- This part closes the grease room of a reducer in a robot's wrist and carries the end of its input shaft.
- Datum: the reducer case's outer face, on the shaft axis; outward is positive.
- Case: 169 mm outside, with a 126.1 mm bore. Twenty M6 screws of class 10.9 pass through it on a 154 mm circle, the first 9° from the wrist's lengthwise line. Their heads bear on the lid, and they alone hold the case in the wrist, by friction, against a peak torque of 1,950 Nm. The case lies in a recess 171 mm across that ends at +3 mm.
- Inside the case, a 126 mm flexible cup ends at −3 mm and a turning 36 mm hub at −2 mm.
- The shaft's ball bearing is 28 mm outside and 8 mm wide, and lies from +1 to +9 mm. Its outer ring must slide, with 2 mm of room outward.
- Light radial load; shaft speed up to 3,000 rpm.
- Weld spatter and spray outside. The wrist enters narrow openings, so height counts.
- Yearly need: 600.

The bearing seat must be concentric with the case, so I turn the spigot and the seat in one chucking, from a slice of aluminium 6061-T6 bar.

The spigot is 126.06 mm, 0.04 mm under the case bore, and only 2 mm long, which leaves 1 mm to the flexible cup. Inside it the lid is hollowed to 118 mm, back to +1 mm, so the hub has 3 mm of room.

The bearing seat is 28.018 mm, a sliding fit, and runs from +1 to +11 mm. That gives the 2 mm of float. A closed 3 mm wall lies behind it. The flange is bedded on the case in sealant, which is not drawn; it keeps the grease in and the spray out.

Only the middle, 112 mm across, needs the full 14 mm height. The 170 mm flange is 11 mm thick, and its twenty screw heads are sunk 5 mm, so they stay below the raised middle. At a friction of 0.15 the peak torque takes 8.4 kN from each screw. The bearing face of a head can be as small as 9.4 mm, which leaves 35 mm² of aluminium round the 6.6 mm hole. That yields at 276 MPa, or 9.7 kN. A torque wrench scatters by a fifth either way and can't keep between the two, so the lid as drawn doesn't hold the case safely. Its counterbores must grow from 11 to 13 mm, for hardened washers 12 mm across and 1.6 mm thick. A washer bears on 79 mm², which yields at 21.8 kN, so the screws can be tightened to 12 kN, which is 9.6 to 14.4 kN with the scatter. The heads then end at +13.6 mm, still below the middle's +14 mm.

CAD program (build123d, mm):

```python
"""Tilt lid."""

import math
from collections import namedtuple
from build123d import *

STOCK = 4
LEAD = 0.5  # chamfer on turned edges
PLAY = 0.04
CLEAR = {3: 3.4, 4: 4.5, 5: 5.5, 6: 6.6, 8: 9, 10: 11, 12: 13.5, 14: 15.5, 16: 17.5}
SINK = {5: 10, 6: 11, 8: 15, 10: 18, 12: 20, 16: 26}


def top(z, x=0, y=0):
    return Plane((x, y, z), (1, 0, 0), (0, 0, 1))


def front(x, y=0, z=0):
    return Plane((x, y, z), (0, 1, 0), (1, 0, 0))


def polar(r, angle):
    return r * math.cos(math.radians(angle)), r * math.sin(math.radians(angle))


def circle_of(d, count, start=None):
    """A bolt circle; it straddles the axes unless a start angle is given."""
    start = 180 / count if start is None else start
    return [polar(d / 2, start + k * 360 / count) for k in range(count)]


def rectangle(u0, u1, v0, v1, r=0):
    return [(u0, v0, r), (u1, v0, r), (u1, v1, r), (u0, v1, r)]


def rounded(corners, inset=0):
    """Corners (u, v, radius), anticlockwise and moved in by inset: for each, where its arc begins, passes and ends."""
    if sum(a[0] * b[1] - b[0] * a[1] for a, b in zip(corners, corners[1:] + corners[:1])) < 0:
        corners = corners[::-1]
    arcs = []
    for k, (u, v, r) in enumerate(corners):
        at = Vector(u, v)
        come, go = (at - Vector(corners[k - 1][:2])).normalized(), (Vector(corners[(k + 1) % len(corners)][:2]) - at).normalized()
        turn = math.atan2(come.cross(go).Z, come.dot(go))
        inward = Vector(-come.Y - go.Y, come.X + go.X).normalized()
        at += inward * (inset / math.cos(turn / 2))
        r = max(r - math.copysign(1, turn) * inset, 1) if r else 0
        leg, rise = r * abs(math.tan(turn / 2)), math.copysign(r / math.cos(turn / 2) - r, turn)
        arcs.append((at - come * leg, at + inward * rise, at + go * leg))
    return arcs


def outline(corners, inset=0):
    arcs, edges = rounded(corners, inset), []
    for (begin, middle, end), following in zip(arcs, arcs[1:] + arcs[:1]):
        if (end - begin).length > 1e-6:
            edges.append(Edge.make_three_point_arc(begin, middle, end))
        if (following[0] - end).length > 1e-6:
            edges.append(Edge.make_line(end, following[0]))
    return Wire(edges)


def sketch(corners, plane=Plane.XY, inset=0):
    return plane * Face(outline(corners, inset))


def chamfered(profile, size=LEAD):
    """A half section (r, z), anticlockwise, with its square outside corners broken."""
    points = []
    for k, (r, z) in enumerate(profile):
        at = Vector(r, z)
        come, go = at - Vector(profile[k - 1]), Vector(profile[(k + 1) % len(profile)]) - at
        if r and come.normalized().cross(go.normalized()).Z > 0.99 and min(come.length, go.length) > 2 * size:
            points += [at - come.normalized() * size, at + go.normalized() * size]
        else:
            points.append(at)
    return [(round(p.X, 3), round(p.Y, 3)) for p in points]


def steps(*rows, bore=()):
    """The half section of a stepped round piece. Rows and bore: z, diameter, z, diameter, ... z, rising."""
    def line(row):
        return [(row[k] / 2, row[k + n]) for k in range(1, len(row), 2) for n in (-1, 1)]
    points = line(rows) + line(bore or (rows[0], 0, rows[-1]))[::-1]
    lone = [p for k, p in enumerate(points) if p != points[k - 1]]
    return [p for k, p in enumerate(lone) if p[0] or lone[k - 1][0] or lone[(k + 1) % len(lone)][0]]


def half_section(profile):
    """A sketch in the XZ plane, to revolve about Z; a third number rounds a corner."""
    return sketch([(*p, 0)[:3] for p in profile], Plane.XZ)


def spun(plane, profile):
    return plane * Solid.revolve(half_section(profile), 360, Axis.Z)


def prism(plane, corners, low, high, inset=0):
    return Solid.extrude(sketch(corners, plane.offset(low), inset), plane.z_dir * (high - low))


def rod(plane, d, low, high):
    return Solid.make_cylinder(d / 2, high - low, plane.offset(low))


Seat = namedtuple("Seat", "plane d depth raw lead over island", defaults=(0, 0, 0, STOCK + 3, 0))  # a round face, recess or bore; raw: the opening that is there before
Flat = namedtuple("Flat", "plane w h over free corner rim", defaults=(STOCK + 3, True, 10, 0))  # a milled face; free: open on all sides; rim: it has metal only so far in from its edge
Holes = namedtuple("Holes", "plane spots d depth thread pitch sink ream through flat cone", defaults=(0, 0, (), False, False, False, 0))
Keyseat = namedtuple("Keyseat", "d z key")
Contour = namedtuple("Contour", "plane corners depth d")  # what is left standing of a round boss, d across, down to that depth
Groove = namedtuple("Groove", "plane d floor depth width")  # in a bore d across, that deep under the face


def clearance(plane, spots, m, depth, sunk=0):
    return Holes(plane, spots, CLEAR[m], depth, sink=(SINK[m], sunk) if sunk else (), through=True)


def core_drill(holes):
    """Diameter and depth of the hole that is drilled first."""
    if holes.thread:
        return round(round((holes.d - holes.pitch) * 10 + 0.01) / 10, 2), holes.depth + (0 if holes.through else 2.5 * holes.pitch)
    return (holes.d - 0.3, holes.depth + (0 if holes.through else 1)) if holes.ream else (holes.d, holes.depth)


def cutters(feature):
    """The solids that a feature takes away."""
    if isinstance(feature, Seat):
        plane, d, depth, _, lead, over, island = feature
        mouth = [(d / 2, -lead), (d / 2 + lead, 0), (d / 2 + lead, 0.01), (d / 2, 0.01)] if lead else []
        return [spun(plane, [(island / 2, -depth), (d / 2, -depth), *mouth, (d / 2, over), (island / 2, over)])]
    if isinstance(feature, Flat):
        return [prism(feature.plane, rectangle(-feature.w / 2, feature.w / 2, -feature.h / 2, feature.h / 2, 0 if feature.free else feature.corner), 0, feature.over)]
    if isinstance(feature, Contour):
        return [rod(feature.plane, feature.d, -feature.depth, 1).cut(prism(feature.plane, feature.corners, -feature.depth - 1, 2))]
    if isinstance(feature, Groove):
        return [feature.plane * groove(feature.d, feature.floor, -feature.depth - feature.width / 2, feature.width)]
    if isinstance(feature, Keyseat):
        w, h, depth, length = feature.key
        return [prism(front(feature.d / 2 - depth, z=feature.z), rectangle(-w / 2, w / 2, -length / 2, length / 2, w / 2), 0, h)]
    pilot, deep = core_drill(feature)
    r, depth = feature.d / 2, feature.depth + (0.5 if feature.through else 0)
    tip = [(0, -deep), (pilot / 2, -deep), (pilot / 2, -depth)] if deep > depth else [(0, -depth)]
    mouth = [(r, -feature.sink[1]), (feature.sink[0] / 2, -feature.sink[1]), (feature.sink[0] / 2, 3)] if feature.sink else [(r, 1)]
    if feature.cone:
        mouth = [(r, r - feature.cone / 2), (feature.cone / 2, 0), (feature.cone / 2, 1)]
    hole = spun(feature.plane, [*tip, (r, -depth), *mouth, (0, mouth[-1][1])])
    return [hole.moved(Location(feature.plane.from_local_coords(spot) - feature.plane.origin)) for spot in feature.spots]


def machine(features):
    """Cuts the features from the part that is being built; those that lie apart go in one cut."""
    batch, boxes = [], []
    for feature in features:
        tools = cutters(feature)
        rooms = [tool.bounding_box() for tool in tools]
        if any(a.overlaps(b) for a in rooms for b in boxes):
            add(batch, mode=Mode.SUBTRACT, clean=False)
            batch, boxes = [], []
        batch, boxes = batch + tools, boxes + rooms
    if batch:
        add(batch, mode=Mode.SUBTRACT, clean=False)


def groove(mouth, floor, middle, width):
    inner, outer = sorted((floor / 2, mouth / 2 + math.copysign(0.5 * (floor > mouth) + 2 * (floor < mouth), mouth - floor)))
    return spun(top(middle), [(inner, -width / 2), (outer, -width / 2), (outer, width / 2), (inner, width / 2)])


Reducer = namedtuple("Reducer", "out_d pilot_d waist_d race body_d nose flange_d flange_from flange_to length hollow case_circle case_screws case_m out_circle out_screws out_m cord dowel cup hub", defaults=((), 0, 0))
TILT_GEAR = Reducer(112, 50, 100, 14, 140, 8, 170, 74, 96, 96, 25, 154, 20, 6, 76, 12, 10, 1.5, (10, 24), 126, 40)


def case_spots(gear):
    return circle_of(gear.case_circle, gear.case_screws)


B6001 = (12, 28, 8)
FLOAT = 2  # each shaft is held along its length by one bearing; the other's outer ring slides, and has that much room or more


def slip_housing(size):
    """The bore for an outer ring that slides in by hand: the middle of G7."""
    return size[1] + 0.018


TILT_LID_T = 11
TILT_LID = chamfered(steps(-2, TILT_GEAR.cup + 0.1 - PLAY, 0, TILT_GEAR.flange_d, TILT_LID_T, 112, TILT_LID_T + 3, bore=(-2, 118, 1, slip_housing(B6001), 1 + B6001[2] + FLOAT, 0, TILT_LID_T + 3)))
TILT_LID_HOLES = [clearance(top(TILT_LID_T), case_spots(TILT_GEAR), TILT_GEAR.case_m, TILT_LID_T, 5)]
profile = TILT_LID
features = TILT_LID_HOLES

with BuildPart() as piece:
    revolve(half_section(profile), Axis.Z)
    machine(features)

result = piece.part
```
